This is the chassis of a small toy quadcopter; everything else hangs on it. Sizes in mm; z is up from the craft's centre, nose toward -y.

- Motors: cans 7 x 20, top faces at z 10, at (±35.5, ±33.5), pushed in from below. Each lifts 0.25 N and sends two 0.6 leads inward.
- Board: top at z 2. Dowel holes of 1.6 at (-9.3, -16.2), (9.3, 16.2); screws 1.4 x 4 at (9.3, -16.2), (-9.3, 16.2), (0, -23.1).
- Lower shell (the belly): seam at z -1.3, screws 1.4 x 4 at (±9, ±22.5) from z 2, a snap loop outside each motor, opening 2.2 wide, catching at z 1.8.
- Canopy (a football boot, toe forward): round-ended, 72 x 27, 0.9 thick, on z 7.2; tabs 4 wide, outer faces at x ±6.5, y -19 and 1.
- Light bands: both ends, z 0.3 to 5.3.
- Charging socket: 4.8 round, toward +x, z -1.3.
- Button stem, 4.4: (0, -28). Aerial: (0, 29.5).
- Two propeller hands, told apart by marks.
- 200,000 a year, no mould slides.

Motors, leads and board enter from below, so the frame is an upside-down tray: a 0.85 mm deck with four hollow arms at 45°, each ending in a motor pod. Injection-moulded PA6 suits the volume, the thin walls and the warm cans.

- Pods are 9.3 mm across. Only the top 3 mm of the bore grips, at 6.91 mm on the 7 mm can; three slots let the wall spring. Below that the bore is at least 7.04 mm wide, so the can slides in freely.
- Arms are channels 5.5 mm wide and 7.5 mm deep, open downward for the draw and the leads. Thrust gives 0.25 N x 31 mm = 7.8 N mm, about 0.5 MPa on the two webs. Two combs in each arm pinch the leads in slots that narrow from 1.15 mm.
- Bosses hang from the deck to z 2 and take the board and the lower shell. A rib ties the three behind the button, where the finger pushes.
- Lips at toe and heel locate the canopy; small teeth in the deck catch its tabs.
- One or two pips on each arm show the propeller's hand.

The part in CadQuery (millimetres):

```python
"""Frame."""

import math
import cadquery as cq

DRAFT = 0.7
WALL = 0.85
PLAY = 0.1
GRIP = 0.09  # interference on the motor cans
MOTOR_X = 35.5
MOTOR_Y = 33.5
MOTOR_D = 7
MOTOR_FACE = 10
PIP = (0.8, 0.25, 1.5)  # one pip on propeller A and its arms, two on B and its arms: diameter, height, pitch
PIPS = {-1: 1, 1: 2}
PIP_R = (3.5, 7)  # the first pip's distance from the shaft: on a blade, on an arm
BODY_L = 72
BODY_W = 27
SOLE = 7.2
BAND_TOP = 5.3
SPLIT = -1.3  # seam between frame and belly
ARM_ANGLE = 45
ARM_L = 36
ARM_W = 5.5
ARM_TOP = 6.2
BEVEL = 0.8
FLANK = (31, 19.6)
BLISTER = (35, 11)
BLISTER_TOP = 4.4
POD_D = 9.3
POD_TOP = MOTOR_FACE + WALL
POD_BORE = MOTOR_D - GRIP  # the slotted pod springs on the can
POD_SEAT_L = 3
POD_MOUTH_D = 4.2
POD_WINDOW_W = 2.2
UPPER_WINDOW = 4
DUCT_W = 2  # way for the leads up the pod's inner side
DUCT_R = 5.1
COMBS = (7.5, 23)  # ribs that pinch the leads in each arm, from the motor's axis
COMB_SLOT = 1.15
CATCH_W = 2.2
CATCH_Z = 1.8
BARB = 0.5
JACK_D = 4.8  # nose of the charging socket in the left flank
JACK_PLAY = 0.25
BOOT_WALL = 0.9
TABS_Y = (-19, 1)  # snap tabs of the boot
TAB_X = 6.5
TAB_W = 4
TOOTH = (0.35, 1.8)  # what the deck's tooth reaches into a tab's window, and its width
LIP_W = 13  # lips under the boot's toe and heel
BUTTON_Y = -28
BUTTON_D = 4.6
BOARD_Z = 1.2
BOARD_T = 0.8
BOARD_TOP = BOARD_Z + BOARD_T
BOARD_PINS = [(-9.3, -16.2), (9.3, 16.2)]
BOARD_SCREWS = [*[(-x, y) for x, y in BOARD_PINS], (0, BUTTON_Y + 4.9)]  # the last takes the finger's force on the switch
BOARD_HOLE = 1.6
BELLY_SCREWS = [(x, y) for x in (-9, 9) for y in (-22.5, 22.5)]
PILOT = 1.1
BOSS_D = 3.2
STUB_D = 2.2
DECK_WINDOW = (14, 16, 12.5)  # width, length, y
ANTENNA_AT = (0, 29.5)
DECK = SOLE - WALL
CORNERS = [(-1, -1), (-1, 1), (1, 1), (1, -1)]  # front right, rear right, rear left, front left
PODS = [
    cq.Location(cq.Plane(
        origin=(sx * MOTOR_X, sy * MOTOR_Y, 0),
        xDir=(sx * math.cos(math.radians(ARM_ANGLE)), sy * math.sin(math.radians(ARM_ANGLE)), 0),
        normal=(0, 0, 1),
    ))
    for sx, sy in CORNERS
]
HANDS = [1, -1, 1, -1]  # 1 turns anticlockwise: one hand on each diagonal, so that the torques cancel
LEAN = math.tan(math.radians(DRAFT))


def copies(part, places):
    """Copies of a part at points or locations."""
    places = [p if isinstance(p, cq.Location) else cq.Location(cq.Vector(*p)) for p in places]
    return cq.Workplane().newObject([part.val().moved(p) for p in places])


def stud(d, start, end, draft=DRAFT):
    """A round post or core pin, d across at the height start, that narrows toward end."""
    length = abs(end - start)
    foot, way = cq.Vector(0, 0, start), cq.Vector(0, 0, math.copysign(1, end - start))
    if draft:
        solid = cq.Solid.makeCone(d / 2, d / 2 - length * math.tan(math.radians(draft)), length, foot, way)
    else:
        solid = cq.Solid.makeCylinder(d / 2, length, foot, way)
    return cq.Workplane(obj=solid)


def block(x, y, start, end, draft=DRAFT):
    """A rib or pocket, x by y at the height start, that narrows toward end."""
    return cq.Workplane(origin=(0, 0, start)).rect(x, y).extrude(end - start, taper=draft)


def pin(d, start, end):
    """A straight pin with a lead-in at its end."""
    return stud(d, start, end, 0).faces(">Z" if end > start else "<Z").edges().chamfer(min(0.3, d / 5))


def seat(d, start, end, lead=0.2):
    """A straight bore with a lead-in at its mouth."""
    return stud(d, start, end, 0).union(stud(d + 2 * lead, start, start + math.copysign(lead, end - start), 45))


def hull(z, inset=0):
    """The body's plan at the height z, so far inside its outline."""
    return cq.Workplane(origin=(0, 0, z)).slot2D(BODY_L - 2 * inset, BODY_W - 2 * inset, 90)


def arm(inset=0):
    """An arm from its pod inward along -x; with inset, the channel in it."""
    half, top = ARM_W / 2 - inset, ARM_TOP - inset
    lean, bevel = (top - SPLIT) * LEAN, BEVEL - 0.6 * inset
    side = [(half, SPLIT), (half - lean, top - bevel), (half - lean - bevel, top)]
    return cq.Workplane("YZ").polyline([*side, *[(-y, z) for y, z in side[::-1]]]).close().extrude(-ARM_L)


def bevelled(size, top, bevel, inset=0):
    """A box on the seam between frame and belly, with the far edges of its two flanks bevelled."""
    return (
        block(size[0] - 2 * inset, size[1] - 2 * inset, SPLIT, top - inset)
        .faces(">Z").edges("|Y").chamfer(bevel - 0.6 * inset)
    )


def pod_slots(start, end):
    """Three slots in a pod's wall, outward and to both sides, through which the motor shows."""
    return (
        cq.Workplane(origin=(0, 0, start))
        .polarArray(POD_BORE / 2 + 0.8, -90, 180, 3)
        .rect(2.2, POD_WINDOW_W)
        .extrude(end - start, taper=DRAFT)
    )


def comb():
    """A rib across an arm's channel. Both leads are pressed side by side into its slot, through a mouth with a lead-in."""
    low, top = SPLIT + 0.7, ARM_TOP - WALL / 2
    side = [(COMB_SLOT / 2 + 0.5, low), (COMB_SLOT / 2, low + 0.8), (COMB_SLOT / 2 - (top - low) * LEAN, top)]
    slot = (
        cq.Workplane("YZ")
        .polyline([*side, *[(-y, z) for y, z in side[::-1]]]).close()
        .extrude(WALL, both=True)
    )
    return (
        block(WALL, ARM_W - WALL, top, low, 0.5)
        .cut(slot)
        .intersect(arm(WALL / 2).translate((ARM_L / 2, 0, 0)))
    )


root = POD_D / 2 - 0.3
catch = (  # catch for the belly's loop
    cq.Workplane("XZ")
    .polyline([(root, CATCH_Z), (root, CATCH_Z - 2), (POD_D / 2 + BARB, CATCH_Z - 0.5), (POD_D / 2 + BARB, CATCH_Z)])
    .close()
    .extrude(CATCH_W / 2 - PLAY, both=True)
)
pod = stud(POD_D, SPLIT, POD_TOP).faces(">Z").edges().chamfer(0.3).union(arm()).union(catch)

channel = (
    arm(WALL)
    .cut(stud(POD_D, SPLIT, ARM_TOP, -DRAFT))
    .union(block(DUCT_R, DUCT_W, SPLIT, ARM_TOP - WALL).translate((-DUCT_R, 0, 0)))
    .cut(copies(comb(), [(-x, 0) for x in COMBS]))
    .union(stud(MOTOR_D + 0.25, SPLIT, MOTOR_FACE - POD_SEAT_L))
    .union(seat(POD_BORE, MOTOR_FACE - POD_SEAT_L, MOTOR_FACE, 0.05))
    .union(stud(POD_MOUTH_D, MOTOR_FACE, POD_TOP, 0))
    .union(pod_slots(POD_TOP, UPPER_WINDOW))
)

pips = [
    place * cq.Location(cq.Vector(-PIP_R[1] - k * PIP[2], 0, 0))
    for place, hand in zip(PODS, HANDS)
    for k in range(PIPS[hand])
]
frame = (
    hull(BAND_TOP).extrude(SOLE - BAND_TOP)
    .union(bevelled(FLANK, ARM_TOP, BEVEL))
    .union(bevelled(BLISTER, BLISTER_TOP, 1.8))
    .union(copies(pod, PODS))
    .cut(copies(channel, PODS))
    .union(copies(stud(PIP[0], ARM_TOP, ARM_TOP + PIP[1], 10), pips))
    .cut(hull(SPLIT, WALL - PLAY).extrude(DECK - SPLIT, taper=DRAFT))
    .cut(bevelled(FLANK, ARM_TOP, BEVEL, WALL))
    .cut(bevelled(BLISTER, BLISTER_TOP, 1.8, WALL))
)

lips = (  # lips that locate the boot's toe and heel, and leave its flanks free
    hull(SOLE, BOOT_WALL + 2 * PLAY).extrude(0.8)
    .cut(hull(SOLE, BOOT_WALL + 2 * PLAY + WALL).extrude(0.8))
    .intersect(cq.Workplane(origin=(0, 0, SOLE)).rect(LIP_W, BODY_L).extrude(0.8))
)
rib = (  # rib that ties the three bosses behind the switch
    block(2 * abs(BELLY_SCREWS[0][0]), WALL + PLAY, DECK, DECK - 2.2)
    .translate((0, BELLY_SCREWS[0][1] - 0.2, 0))
)
jack = (  # upper half of the charging socket's hole
    cq.Workplane("YZ", origin=(FLANK[0] / 2, 0, SPLIT))
    .circle(JACK_D / 2 + JACK_PLAY)
    .extrude(JACK_D)
)
screws = [*BELLY_SCREWS, *BOARD_SCREWS]
frame = (
    frame.union(lips)
    .union(rib)
    .cut(jack)
    .union(copies(stud(BOSS_D, DECK, BOARD_TOP), screws))
    .cut(copies(seat(PILOT, BOARD_TOP, DECK), screws))
    .union(copies(stud(2.2, DECK, BOARD_TOP), BOARD_PINS))
    .union(copies(pin(BOARD_HOLE - 2 * PLAY, BOARD_TOP, BOARD_Z - 0.5), BOARD_PINS))
    .union(stud(BUTTON_D + 2 * WALL, SOLE, SOLE + 1.5, 0).translate((0, BUTTON_Y, 0)))  # guide of the power button
    .union(stud(STUB_D, SOLE, POD_TOP, 3))  # stub of the sprue, under the boot
)

deck = cq.Workplane(origin=(0, 0, DECK))
holes = deck.pushPoints([(0, BUTTON_Y), ANTENNA_AT]).circle(BUTTON_D / 2).extrude(3)
teeth = deck.pushPoints([(s * TAB_X, y) for s in (-1, 1) for y in TABS_Y]).rect(2 * TOOTH[0], TOOTH[1]).extrude(3)
tabs = (
    deck.pushPoints([(s * (TAB_X - 0.8), y) for s in (-1, 1) for y in TABS_Y])
    .rect(1.8, TAB_W + 0.4)
    .extrude(3)
    .cut(teeth)
)
window = deck.center(0, DECK_WINDOW[2]).rect(*DECK_WINDOW[:2]).extrude(3).edges("|Z").fillet(2)
lead_in = cq.Workplane().box(0.3, TOOTH[1], 0.3).rotate((0, 0, 0), (0, 1, 0), 45)  # lead-in of each tooth
frame = (
    frame.cut(holes)
    .cut(tabs)
    .cut(window)
    .cut(copies(lead_in, [(s * (TAB_X - TOOTH[0]), y, SOLE) for s in (-1, 1) for y in TABS_Y]))
)

result = frame
```
